We need a cover between a prosthetic forearm's shell and its wrist. It carries no load beyond knocks and a sleeve pulled over it, but it is seen every day.

Heights are from the lower end of a 33 mm aluminium tube, which runs upward. Below it, a 31 mm housing reaches down to -23.8 and ends in a 32 mm flange. The cover has to pass over that flange, as it goes on from below. The shell above ends at height 25, where it is 44 mm wide and reaches 22 mm to the front and 25 mm to the back of the tube's axis. A turning ring, 37 mm across, starts at -27.

A circuit board stands at the back of the tube from height 15.3 upward; its wires rise to 21.5 mm from the axis near height 20. The tube has one M2 thread at the back, at height 9. Twenty a year.

At twenty a year, with a shape that is round below and deeper at the back above, this is a printed part: PA12, painted gloss. The wall is 1.3 mm.

It runs from -23 to 24.4, so it stops 0.6 mm short of the shell and stays off the turning ring. The lower end is 35 mm outside and 32.4 inside, which just lets the 32 mm flange through. The top is 43.4 mm wide and reaches 24.8 mm to the back, where the board's wires need the room.

One screw fixes it. A 7 mm boss inside reaches the tube, so that the countersunk M2 pulls on solid plastic and does not bend the wall. One screw alone would let the cone tilt. Three thin ribs on the front half therefore end 0.05 mm from the tube and centre it. They run into the wall with a slope at the top, and none stands at the back, where the board is.

The part in FreeCAD (millimetres):

```python
"""Wrist cone. The lower end of the tube, here called the pylon, lies at z = -120, so a height in the brief is z + 120; y points to the back."""

import math
import FreeCAD as App
import Part
from FreeCAD import Vector

CLEAR = {2: 2.2, 2.5: 2.7, 3: 3.2}
PYLON_D = 33
CONE_SCREW_Z = -111
CONE_SCREW_Y = 22.4
CONE_ROWS = [(-143, 17.5, 17.5), (-120, 19.7, 21.4), (-95.6, 21.7, 24.8)]  # z, half width, back


def sunk(size, mouth, end, z, above):
    """A clearance hole along y with the countersink of ISO 10642, cleared for so far above the head."""
    head = round(2.24 * size + 0.04, 1)
    r, r_head = CLEAR[size] / 2, head / 2
    profile = [(0, end), (r, end), (r, mouth - (r_head - r)), (r_head, mouth), (r_head, mouth + above), (0, mouth + above), (0, end)]
    face = Part.Face(Part.makePolygon([Vector(x, y, z) for x, y in profile]))
    return face.revolve(Vector(0, 0, z), Vector(0, 1, 0), 360)


def even(rows, count):
    """Rows at even steps, on curves that pass through the given ones and never overshoot them."""
    steps = [math.dist(a[:2], b[:2]) for a, b in zip(rows, rows[1:])]
    rates = [[(v - u) / h for u, v in zip(a, b)] for a, b, h in zip(rows, rows[1:], steps)]
    slopes = [rates[0], *([2 * p * q / (p + q) if p * q > 0 else 0 for p, q in zip(a, b)] for a, b in zip(rates, rates[1:])), rates[-1]]
    out = []
    for i in range(count):
        s, k = i * sum(steps) / (count - 1), 0
        while k < len(steps) - 1 and s > steps[k]:
            s, k = s - steps[k], k + 1
        t, h = s / steps[k], steps[k]
        out.append([(1 + 2 * t) * (1 - t) ** 2 * a + t * (1 - t) ** 2 * h * p + t * t * (3 - 2 * t) * b + t * t * (t - 1) * h * q
                    for a, b, p, q in zip(rows[k], rows[k + 1], slopes[k], slopes[k + 1])])
    return out


def skin(rows, inset=0.0, count=20, spokes=40):
    """A smooth solid through rows. inset: the room inside a wall, open at both ends."""
    grid = []
    for z, w, back in even(rows, count):
        ring = []
        for k in range(spokes):
            angle = 2 * math.pi * k / spokes
            c, s = math.cos(angle), math.sin(angle)
            ring.append(Vector(w * c, (back if s > 0 else w) * s, z))
        grid.append(ring)
    wires = []
    for i, ring in enumerate(grid):
        points = []
        for k, point in enumerate(ring):
            up = grid[min(i + 1, count - 1)][k] - grid[max(i - 1, 0)][k]
            step = (ring[(k + 1) % spokes] - ring[k - 1]).cross(up).normalize() * -inset
            if inset and i in (0, count - 1):
                step += up * (((0.2 if i else -0.2) * inset - step.z) / up.z)
            points.append(point + step)
        curve = Part.BSplineCurve()
        curve.interpolate(Points=points[spokes // 8:] + points[:spokes // 8], PeriodicFlag=True,
                          Parameters=[float(k) for k in range(spokes + 1)])
        wires.append(Part.Wire([curve.toShape()]))
    return Part.makeLoft(wires, True, False)


room = skin(CONE_ROWS, 1.3)
room = room.cut(Part.makeCylinder(7 / 2, 30 - PYLON_D / 2, Vector(0, PYLON_D / 2, CONE_SCREW_Z), Vector(0, 1, 0)))

corners = [(PYLON_D / 2 + 0.05, -119), (30, -119), (30, -98), (19, -98), (PYLON_D / 2 + 0.05, -103)]
profile = Part.makePolygon([Vector(x, -0.7, z) for x, z in corners + corners[:1]])
rib = Part.Face(profile).extrude(Vector(0, 1.4, 0))
for angle in (210, 270, 330):                                     # ribs that centre it on the pylon
    room = room.cut(rib.rotated(Vector(0, 0, 0), Vector(0, 0, 1), angle))

part = skin(CONE_ROWS).cut(room)
part = part.cut(sunk(2, CONE_SCREW_Y, 15, CONE_SCREW_Z, above=3))

result = part
Part.show(result)
```
